A line laser in a jig saw's nose marks the cut ahead of the blade. The module is a brass cylinder 6 mm in diameter, and its line may come out at any angle round its axis. The holder must let the line be set true before assembly and then keep it so.

Measured from the laser's upright axis:
- ribs in the two housing halves face each other across the saw, 9.94 mm apart, two on each side, at 2.8 mm in front and behind;
- a guard wire passes 4.35 mm in front at its closest;
- a lamp begins 4.4 mm behind;
- floor and ceiling of the space are 4 mm apart at the middle of the saw, but lean together toward its sides and are 3.79 mm apart 5 mm out.

The saw vibrates at 50 Hz and its nose gets warm and dusty. Volume: 100,000 a year.

The round module gives nothing to align, so the holder adds flats. It is a small ABS block with a 6.12 mm bore. In a fixture the laser is turned until its line lies along the flats, then glued; the play, 0.12 mm at the foot and 0.06 mm at the top because the bore has draft too, leaves room for glue.

The flats are 10 mm apart against 9.94 between the ribs. Closing the housing squeezes the block by 0.03 mm a side, so vibration can't turn it. The ribs touch each flat at two places 5.6 mm apart, which sets the angle.

Front to back the block is 8.2 mm, which leaves about 0.3 mm to the wire and to the lamp. The thinnest wall beside the bore is then about 1 mm, enough for moulding. It is 3.6 mm high, which leaves about 0.1 mm above and below at the flats, where the space has shrunk to 3.79 mm. A block 3.8 mm high would clear the 4 mm at the middle but be 0.01 mm too much at the flats, and jam between floor and ceiling. A draft of 0.5° lets it leave the mould, so the squeeze is full at the foot and fades to nothing at the top. Its upright corners are rounded by 0.5 mm.

The part in FreeCAD (millimetres):

```python
"""Laser holder. The laser is turned in it until its line lies along the flats, and glued"""

import math

import FreeCAD as App
import Part
from FreeCAD import Vector

LASER_HOLDER = (4.1, 5, 65.75, 69.35)  # half length, half width, heights of foot and top above the sole's underside; here the foot is at 0

long, wide, low, high = LASER_HOLDER

height = high - low
inset = height * math.tan(math.radians(0.5))  # the sides lean in by this much at the top
corner = 0.5
x, y = long - corner, wide - corner  # axes of the rounded corners

# Two crossed blocks carry the flats, a quarter cone fills each corner
across = Part.Face(Part.makePolygon([
    Vector(-x, -wide, 0),
    Vector(-x, wide, 0),
    Vector(-x, wide - inset, height),
    Vector(-x, -wide + inset, height),
    Vector(-x, -wide, 0),
])).extrude(Vector(2 * x, 0, 0))
along = Part.Face(Part.makePolygon([
    Vector(-long, -y, 0),
    Vector(long, -y, 0),
    Vector(long - inset, -y, height),
    Vector(-long + inset, -y, height),
    Vector(-long, -y, 0),
])).extrude(Vector(0, 2 * y, 0))

corners = []
for cx, cy, angle in ((x, y, 0), (-x, y, 90), (-x, -y, 180), (x, -y, 270)):
    quarter = Part.makeCone(corner, corner - inset, height, Vector(0, 0, 0), Vector(0, 0, 1), 90)
    quarter.Placement = App.Placement(Vector(cx, cy, 0), App.Rotation(Vector(0, 0, 1), angle))
    corners.append(quarter)

peg = Part.makeCone(6.12 / 2, 6.12 / 2 - inset, height)
holder = across.multiFuse([along] + corners).removeSplitter().cut(peg)

result = holder
Part.show(result)
```
